Two torque motors drive a wafer robot with their rotors in vacuum and their stators in air, and a closed can must part the two without blocking the magnetic field; twelve are needed a year. Below the sealing face, where an O-ring of 96 mm mean diameter presses on the can, the housing has a bore of 110 mm and a supporting step at 5 mm; the rotors, 75 mm across, reach from 9 to 126 mm, the stators' bore is 78 mm, and a cover closes the housing at 142 mm. Air presses on the outside with 0.1 N/mm², and the rotors must never touch.

Only 1.5 mm lies between rotor and stator, and the can must share it with two gaps. The wall is 0.8 mm thick, with 0.5 mm inside for the turning rotor and 0.2 mm outside, where nothing moves.

Collapse under the air's pressure is the risk for such a wall. A long tube of this size buckles at 193,000 / 3.64 x (0.8 / 38.4)³ = 0.48 N/mm², nearly five times the load. The flat bottom is 4 mm thick and clears the rotor by 11 mm and the cover by 1 mm.

316L is practically non-magnetic and conducts poorly for a metal, so it lets the field through with small eddy currents. The can is turned from solid and has no weld that could leak. Its outside is finished first, while the core still supports it; then it is bored in jaws that wrap the wall. The 5 mm rim, 109.92 mm across, centres it in the housing.

CAD program (build123d, mm):

```python
"""Vacuum can. The thin wall between the stators in air and the rotors in vacuum."""

from itertools import pairwise
from math import acos, sin, tan
from build123d import *

ROTOR_D = 75
STATOR_BORE = 78
REGISTER_D = 110
REGISTER_FIT = -0.08
CAN_FLANGE_T = 5
CAN_L = 141


def bent_path(points, radii, closed=False):
    """Straights and tangent arcs through corner points; a negative radius is a chamfer of that size."""
    corners = []
    for k, (p, r) in enumerate(zip(points, radii)):
        if not r:
            corners.append((p, None, p))
            continue
        a, b = (points[k - 1] - p).normalized(), (points[(k + 1) % len(points)] - p).normalized()
        half = acos(a.dot(b)) / 2
        if r < 0:
            corners += [(q, None, q) for q in (p - a * r, p - b * r)]
        else:
            corners.append((p + a * (r / tan(half)), p + (a + b).normalized() * (r / sin(half) - r), p + b * (r / tan(half))))
    edges = []
    for this, following in pairwise(corners + corners[:1] if closed else corners):
        if this[1] is not None:
            edges.append(Edge.make_three_point_arc(*this))
        if (following[0] - this[2]).length > 1e-6:
            edges.append(Edge.make_line(this[2], following[0]))
    return Wire(edges)


def outline(points):
    """A closed wire through (u, v) or (u, v, corner radius)."""
    return bent_path([Vector(p[0], p[1]) for p in points], [p[2] if len(p) > 2 else 0 for p in points], closed=True)


def turned(profile, mode=Mode.ADD, frame=Location()):
    """A profile of (radius, z) turned about z."""
    with BuildSketch(Plane(frame * Plane.XZ.location)) as sketch:
        add(Face(outline(profile)))
    revolve(sketch.sketch, Axis.Z.located(frame), mode=mode)


with BuildPart() as part:
    inside, outside, rim = ROTOR_D / 2 + 0.5, STATOR_BORE / 2 - 0.2, (REGISTER_D + REGISTER_FIT) / 2
    turned([(inside, 0, -1), (rim, 0, -0.5), (rim, -CAN_FLANGE_T, -0.5), (outside, -CAN_FLANGE_T), (outside, -CAN_L, -1), (0, -CAN_L), (0, 4 - CAN_L), (inside, 4 - CAN_L)])

result = part.part
```
